Balls leave the end of a ball nut's groove and must get back to its start. This part lifts them out of the screw's groove, carries them round and feeds them in again, in either direction.

The balls are 3.175 mm and move at about 1 m/s in grease. They run on a 15.75 mm circle round a screw that is 15 mm outside and 12.5 mm at its groove's root; the lead is 10 mm, right-handed. With the screw's axis as datum, the part's two ends sit 3 mm below it in parallel 4.6 mm holes, 30.7 mm apart centre to centre: 26.4 mm along the axis and 15.75 mm across it, one on each side. The underside of the nut's block is 18 mm below the axis. A flat plate closes it there, over a 5 mm wide slot between the holes, which can be cut deeper at its corners. The only force is that of balls pushing one another. 1,000 a year.

The balls need a smooth closed path, with no joint between its two ends for them to catch on. One bent tube gives that. I use 304 stainless, 4.5 mm outside with a 0.4 mm wall, because it bends well and does not rust.

The 3.7 mm bore is 0.5 mm wider than a ball. Even where a bend makes it 8% oval, 3.4 mm remains. The two bends have a 7 mm centre-line radius. The back lies along the slot, just proud of the block's underside, so that the plate presses on it.

The tube is bent over a mandrel with long legs, which are then milled to length, since bending alone would not hold the ends. Two pointed cuts in each mouth leave a tapered tongue. It dips into the screw's groove, clears it by 0.2 mm and lifts the balls out. A small coned lead-in on the side facing the tongue guides them into the bore.

CAD program (OpenSCAD, mm):

```openscad
// Return tube. The origin is midway along the back's centre line, 15.79 mm below the screw's axis.
//
// AXIS_Z and BLOCK_BOTTOM are heights above the mounting base of the slide that the nut drives; NUT_START counts from the middle of the nut's block.

$fn = 96;

BLOCK_BOTTOM = 13.5;
AXIS_Z = 31.5;
LEAD = 10;
BALL_CIRCLE = 15.75;
NUT_TURNS = 2.5;
NUT_START = -27.5;
TUBE_D = 4.5;  // its bore passes the balls even where a bend leaves it oval
TUBE_WALL = 0.4;
TUBE_BEND = 7;
TUBE_MOUTH = 3;  // the tube's ends lie this far under the screw's axis,
LEG_OUT = 0.7;  // and this far on along its groove
TUBE_PINCH = 0.04;
TUBE_BED = TUBE_D - TUBE_PINCH;  // the clamp presses the tube into it
NOTCH_DEEP = 3;
NOTCHES = [[2.2, 2], [-1.7, 2]];  // two cones leave a tapered tongue that dips into the screw's groove and clears it by 0.2
PICKUP_ANGLE = 30;  // of the tongue's flanks and bevelled back
PICKUP_TIP = 0.2;  // the tongue's thickness at the tip
FUNNEL_D = 3.8;  // lead-in on the side of the mouth that faces the tongue
FUNNEL_OFF = 0.2;
TUBE_Z = BLOCK_BOTTOM + TUBE_BED - TUBE_D / 2;
LEGS = [
    [NUT_START - LEG_OUT, BALL_CIRCLE / 2],
    [NUT_START + NUT_TURNS * LEAD + LEG_OUT, -BALL_CIRCLE / 2]
];
TUBE_SPAN = norm(LEGS[1] - LEGS[0]);
TUBE_SKEW = atan2(LEGS[1][1] - LEGS[0][1], LEGS[1][0] - LEGS[0][0]);
TUBE_RISE = AXIS_Z - TUBE_MOUTH - TUBE_Z;
SIDES = [-1, 1];

slope = tan(PICKUP_ANGLE);
bore = TUBE_D / 2 - TUBE_WALL;
eps = 0.01;

// A round bar along the return tube's centre line: its back along x, its legs upward.
module tube_path(r, over = 0) {
    rotate([0, 90, 0])
        cylinder(h = TUBE_SPAN - 2 * TUBE_BEND + 2 * eps, r = r, center = true);
    for (end = SIDES)
        rotate(90 - 90 * end) {
            translate([TUBE_SPAN / 2 - TUBE_BEND, 0, TUBE_BEND])
                rotate([90, 0, 0])
                    rotate(-90)
                        rotate_extrude(angle = 90)
                            translate([TUBE_BEND, 0])
                                circle(r);
            translate([TUBE_SPAN / 2, 0, TUBE_BEND - eps])
                cylinder(h = TUBE_RISE - TUBE_BEND + eps + over, r = r);
        }
}

// The tube's two ends: x runs on with the screw's groove, y toward the screw.
module tube_mouths() {
    for (end = SIDES)
        translate([end * TUBE_SPAN / 2, 0, TUBE_RISE])
            rotate(90 - 90 * end - TUBE_SKEW)
                children();
}

// A cone that stands on its tip, deep below z = 0.
module pit(deep) {
    translate([0, 0, -deep])
        cylinder(h = deep + eps, r1 = 0, r2 = (deep + eps) * slope);
}

difference() {
    tube_path(TUBE_D / 2);
    tube_path(bore, over = eps);
    tube_mouths() {
        for (p = NOTCHES)
            translate(p)
                pit(NOTCH_DEEP);
        translate([0, -FUNNEL_OFF])
            pit(FUNNEL_D / 2 / slope);
        translate([0, bore + PICKUP_TIP, 0])
            rotate([PICKUP_ANGLE, 0, 0])
                translate([-TUBE_D / 2, 0, -2 * TUBE_WALL])
                    cube([TUBE_D, TUBE_WALL, 4 * TUBE_WALL]);
    }
}
```
